This part is the cylinder of a small air gripper and also its mount; we need 1,000 a year, and two- and three-jaw versions will share its outside. Inside runs a 15 mm long piston for a 20 mm bore, with 4 mm of travel and 12 mm end bosses 2 mm high below and 2.4 mm above. Over it lie a flange and disc, 21.93 mm across and 6 mm thick together, held down by a plate on the body's top face.

Angles are from one axis through the centre. The plate's four M3 screws, on a 29 mm circle at 45 degrees and every quarter turn, reach 7.3 mm into the top; two 2.5 mm dowels sit at radius 16.5 mm, at 28 and 208 degrees, pressed 4.5 mm deep. The wrist below has M4 screws at 45 and 225 degrees and a 3 mm dowel at 315, all on 29 mm, plus a 12 mm spigot 1.2 mm high. Two M5 fittings at 180 degrees bring air at up to 0.6 MPa, and two 4 mm round C-slot switches sense the piston.

The switches need undercut slots along the body, and later versions reuse the outside, so I start from an extruded 6063-T6 section that brings both C-slots and the flats. Each piece is a 29 mm length, bored blind from the top and hard anodised for the sliding seal.

The height adds up as a 4 mm floor, 19 mm for piston and travel, and 6 mm for flange and disc. The seat is cut 0.2 mm deeper than that, so the plate always closes on the body and never on the flange. Cones of 20 degrees lead the O-rings in.

The M5 ports narrow to 1 mm drillings at 5.5 and 21 mm, which open beside the piston's bosses at the ends of travel. Behind the C-slots 2.1 mm of wall remains at the bore and 1.1 mm at the flange's seat; at 0.6 MPa the hoop stress at the seat is about 0.6 × 11 / 1.1 = 6 MPa.

The part in CadQuery (millimetres):

```python
"""Body."""

import math
import cadquery as cq

QUARTERS = (0, 90, 180, 270)
LEAD_IN = 0.3
PITCH = {2: 0.4, 3: 0.5, 4: 0.7, 5: 0.8}  # ISO metric coarse
DRILL_ANGLE = 140
BODY_D, BODY_H = 38, 29
PORT_FLATS, GROOVE_FLATS = 36, 33
GROOVE_MOUTH = 4.2  # at the face; it narrows to the lips
C_SLOT_D, C_SLOT_LIPS, GROOVE_DEPTH = 4.2, 3, 4.4  # standard C-slot: a 4 mm round switch clamps against the lips
PORT_M, PORT_HEIGHTS, PORT_MOUTH = 5, (5.5, 21), 6  # ISO 16030 M5 ports: the lower opens, the upper closes
PORT_THREAD, PORT_DRILLED, ORIFICE_D = 5, 6.2, 1
BORE, FLOOR_Z = 20, 4  # blind bore, H7
SEAT_D, FLANGE_Z = 22, 23  # counterbore for flange and disc
END_FLOAT = 0.2  # under the flange, so that the plate closes on the body; air and piston press the flange up
SEAL_LEAD, SEAL_LEAD_ANGLE = 1.2, 20  # cones that lead the O-rings in
MOUNT_M, MOUNT_THREAD, MOUNT_DRILLED = 4, 8, 10  # wrist face: two M4 threads
MOUNT_PIN_D, MOUNT_PIN_DEPTH, MOUNT_PIN_DRILLED = 3, 5, 6  # wrist face: H7 hole for an ISO 8734 dowel
RECESS_D, RECESS_DEPTH = 12, 1.5  # wrist face: H8 centring recess
SCREW_M = 3
SCREW_CIRCLE = 29
SCREW_THREAD = 8.5
SCREW_DRILLED = 10
DOWEL_RADIUS = 16.5
DOWEL_ANGLE = 28
DOWEL_TIGHT = 2.48
DOWEL_HOLE_DEPTH = 5
DOWEL_DRILLED = 6
SEAT_Z = FLANGE_Z - END_FLOAT
SEAL_FLARE = SEAL_LEAD * math.tan(math.radians(SEAL_LEAD_ANGLE))


def polar(radius, angle):
    return radius * math.cos(math.radians(angle)), radius * math.sin(math.radians(angle))


SCREWS = [polar(SCREW_CIRCLE / 2, a + 45) for a in QUARTERS]
MOUNTS, MOUNT_PIN = SCREWS[::2], SCREWS[3]
DOWELS = [polar(DOWEL_RADIUS, DOWEL_ANGLE + a) for a in QUARTERS[::2]]


def from_above(points, z):
    return [cq.Location((x, y, z)) for x, y in points]


def from_below(points):
    return [cq.Location((x, y, 0), (180, 0, 0)) for x, y in points]


def placed(tool, locations):
    """A copy of the tool at each location."""
    return cq.Workplane().newObject([tool.val().moved(loc) for loc in locations])


def turned(points):
    """A solid of revolution about Z from (radius, height) points."""
    return cq.Workplane("XZ").polyline(points).close().revolve(360, (0, 0, 0), (0, 1, 0))


def point_of(d, angle=DRILL_ANGLE):
    """The height of a drill's point."""
    return d / 2 / math.tan(math.radians(angle / 2))


def bored(d, depth, mouth=None):
    """A hole with a chamfered mouth, down from the origin."""
    mouth = mouth or d + 2 * LEAD_IN
    return turned([(0, 0), (mouth / 2, 0), (d / 2, -(mouth - d) / 2), (d / 2, -depth), (0, -depth)])


def drilled(d, depth):
    """A blind hole that ends in the drill's point."""
    return turned([(0, 0), (d / 2, 0), (d / 2, -depth), (0, -depth - point_of(d))])


def tapped(m, thread, depth, mouth=None):
    """A blind coarse thread over its tapping drill."""
    return drilled(m - PITCH[m], depth).union(bored(m, thread, mouth))


def pilot_of(d):
    """The drill that goes before a reamer."""
    return round(d - 0.2, 1)


def reamed(d, depth, drill_depth):
    """A blind dowel hole over its drill."""
    return drilled(pilot_of(d), drill_depth).union(bored(d, depth))


def switch_groove():
    face = (0, GROOVE_FLATS / 2, 0)
    mouth = cq.Workplane("XY", origin=face).polygon(4, GROOVE_MOUTH).extrude(BODY_H)
    lips = cq.Workplane("XY", origin=face).rect(C_SLOT_LIPS, GROOVE_DEPTH).extrude(BODY_H)
    slot = (
        cq.Workplane("XY", origin=face)
        .center(0, C_SLOT_D / 2 - GROOVE_DEPTH)
        .circle(C_SLOT_D / 2)
        .extrude(BODY_H)
    )
    return mouth.union(lips).union(slot)


body = (
    cq.Workplane("XY")
    .circle(BODY_D / 2)
    .extrude(BODY_H)
    .intersect(cq.Workplane("XY").box(PORT_FLATS, GROOVE_FLATS, BODY_H, centered=(True, True, False)))
    .faces("<Z")
    .edges()
    .chamfer(LEAD_IN)
)

groove = switch_groove()
body = body.cut(groove).cut(groove.mirror("XZ"))

# the bore and the flange's seat
body = body.cut(
    turned([
        (0, FLOOR_Z),
        (BORE / 2, FLOOR_Z),
        (BORE / 2, SEAT_Z - SEAL_LEAD),
        (BORE / 2 + SEAL_FLARE, SEAT_Z),
        (SEAT_D / 2, SEAT_Z),
        (SEAT_D / 2, BODY_H - SEAL_LEAD),
        (SEAT_D / 2 + SEAL_FLARE, BODY_H),
        (0, BODY_H),
    ])
)

ports = [cq.Location((-PORT_FLATS / 2, 0, z), (0, -90, 0)) for z in PORT_HEIGHTS]
orifice = cq.Workplane("XY").circle(ORIFICE_D / 2).extrude(-PORT_FLATS / 2)

result = (
    body
    .cut(placed(tapped(PORT_M, PORT_THREAD, PORT_DRILLED, PORT_MOUTH), ports))
    .cut(placed(orifice, ports))
    .cut(placed(tapped(SCREW_M, SCREW_THREAD, SCREW_DRILLED), from_above(SCREWS, BODY_H)))
    .cut(placed(reamed(DOWEL_TIGHT, DOWEL_HOLE_DEPTH, DOWEL_DRILLED), from_above(DOWELS, BODY_H)))
    .cut(placed(tapped(MOUNT_M, MOUNT_THREAD, MOUNT_DRILLED), from_below(MOUNTS)))
    .cut(placed(reamed(MOUNT_PIN_D, MOUNT_PIN_DEPTH, MOUNT_PIN_DRILLED), from_below([MOUNT_PIN])))
    .cut(placed(bored(RECESS_D, RECESS_DEPTH), from_below([(0, 0)])))
)
```
